- Hangs a spray fork's rod under a motor pod.
- Datum: on the pod's flat underside, on the rod's axis; x along the arm, y across.
- The pod has four M3 threads at x ±10, y ±25.
- The rod is an upright aluminium tube, 14 mm across, whose top end rests against the pod. An M3 bolt crosses it along x, 18 mm below the datum.
- The nozzle tips hang 271 mm below the datum. Crops or a careless hand may push them sideways with 20 N.
- Needs to come off for cleaning.
- Constant pesticide and fertiliser, rotor wash.
- 6,000 a year.

The sideways push makes 20 N × 271 mm = 5.4 N m at the pod, so the part needs a wide foot and a deep socket. PA6-GF30 stands most farm chemicals, and moulding gives foot, socket and ribs in one piece.

The foot is a cross of two bars, 11 mm wide and 4 mm thick, which run from the middle to the four screws. A full plate would add weight and hold residue. A thin gusset stands under each bar and carries the bending into the barrel.

The barrel is 26 mm long and 19 mm across at its mouth, and it widens upward with the draft. Its hole is moulded undersize and then bored straight to 14.1 mm; a drafted hole would grip the rod at one end and let it rock. A lead-in at the mouth helps the rod in. Even if all the bending passed through the wall at the cross bolt's holes, the stress would be about 12 MPa.

The part in build123d (millimetres):

```python
"""Rod adapter."""

import math
from build123d import *

DRAFT = 1
LEAD_IN = 0.5
CLEAR = {3: 3.4, 4: 4.5, 5: 5.5}  # clearance holes for M3 to M5
ADAPTER_HOLES = [(u, v) for u in (-10, 10) for v in (-25, 25)]
ROD_D = 14
ADAPTER_L = 26
ROD_PIN = 18


def tan(degrees):
    return math.tan(math.radians(degrees))


def facet(point, normal):
    return Vector(point), Vector(normal).normalized()


def sides(outline, z, lean):
    """Walls on a convex outline at height z, which lean inward below it by lean degrees (above it, if negative)."""
    pairs = list(zip(outline, outline[1:] + outline[:1]))
    hand = math.copysign(1, sum(a[0] * b[1] - a[1] * b[0] for a, b in pairs))
    return [facet((*a, z), (hand * (b[1] - a[1]), hand * (a[0] - b[0]), -math.dist(a, b) * tan(lean))) for a, b in pairs]


def oblong(x0, x1, y0, y1):
    return [(x0, y0), (x1, y0), (x1, y1), (x0, y1)]


def above(z):
    return [facet((0, 0, z), (0, 0, -1))]


def below(z):
    return [facet((0, 0, z), (0, 0, 1))]


def cell(facets, inset=0, edge=0):
    """The convex solid inside these facets, drawn in by inset, its edges rounded."""
    solid = Solid.make_box(2000, 2000, 2000, Plane((-1000, -1000, -900)))
    for point, normal in facets:
        solid = solid.split(Plane(point - normal * (edge or inset), z_dir=normal), Keep.BOTTOM)
    return solid.offset_3d([], edge - inset, kind=Kind.ARC) if edge else solid


def pin(at, root, tip, d, draft=0):
    """An upright boss or hole, d across at its tip and wider toward its root."""
    plane, high = Plane((*at, root), z_dir=(0, 0, tip - root)), abs(tip - root)
    return Solid.make_cone(d / 2 + high * tan(draft), d / 2, high, plane) if draft else Solid.make_cylinder(d / 2, high, plane)


def lead_in(z, d):
    """The chamfer at the mouth of a bore that opens downward at this height."""
    return Solid.make_cone(d / 2 + LEAD_IN, d / 2 - LEAD_IN, 2 * LEAD_IN, Plane((0, 0, z)))


def rod(a, b, d):
    return Solid.make_cylinder(d / 2, (Vector(b) - Vector(a)).length, Plane(a, z_dir=Vector(b) - Vector(a)))


def cut(*solids):
    add(list(solids), mode=Mode.SUBTRACT)


ADAPTER_T = 4


def adapter_moulding():
    """Its top lies at z = 0, against the pod."""
    with BuildPart() as p:
        reach, angle = math.hypot(*ADAPTER_HOLES[-1]), math.degrees(math.atan2(*ADAPTER_HOLES[-1][::-1]))
        with BuildSketch():
            for way in (-1, 1):
                SlotCenterToCenter(2 * reach, 11, rotation=way * angle)
            Circle(12)
        extrude(amount=-ADAPTER_T, taper=DRAFT)
        gussets = cell(sides(oblong(-30, 30, -1.2, 1.2), 0, 0.6) + below(-1) + [facet((way * (reach - 3.4), 0, -ADAPTER_T), (way, 0, -0.8))
            for way in (-1, 1)] + above(-20))
        add([pin((0, 0), -ADAPTER_T + 1, -ADAPTER_L, ROD_D + 5, 3), *(Rot(0, 0, way * angle) * gussets for way in (-1, 1))])
        cut(pin((0, 0), -ADAPTER_L, 0, ROD_D - 1, 0.6), *(pin(at, 0, -ADAPTER_T, CLEAR[3]) for at in ADAPTER_HOLES))
    return p.part


with BuildPart() as p:
    add(adapter_moulding())
    cut(pin((0, 0), -ADAPTER_L, 0, ROD_D + 0.1), lead_in(-ADAPTER_L, ROD_D + 0.1), rod((-15, 0, -ROD_PIN), (15, 0, -ROD_PIN), CLEAR[3]))

result = p.part
```
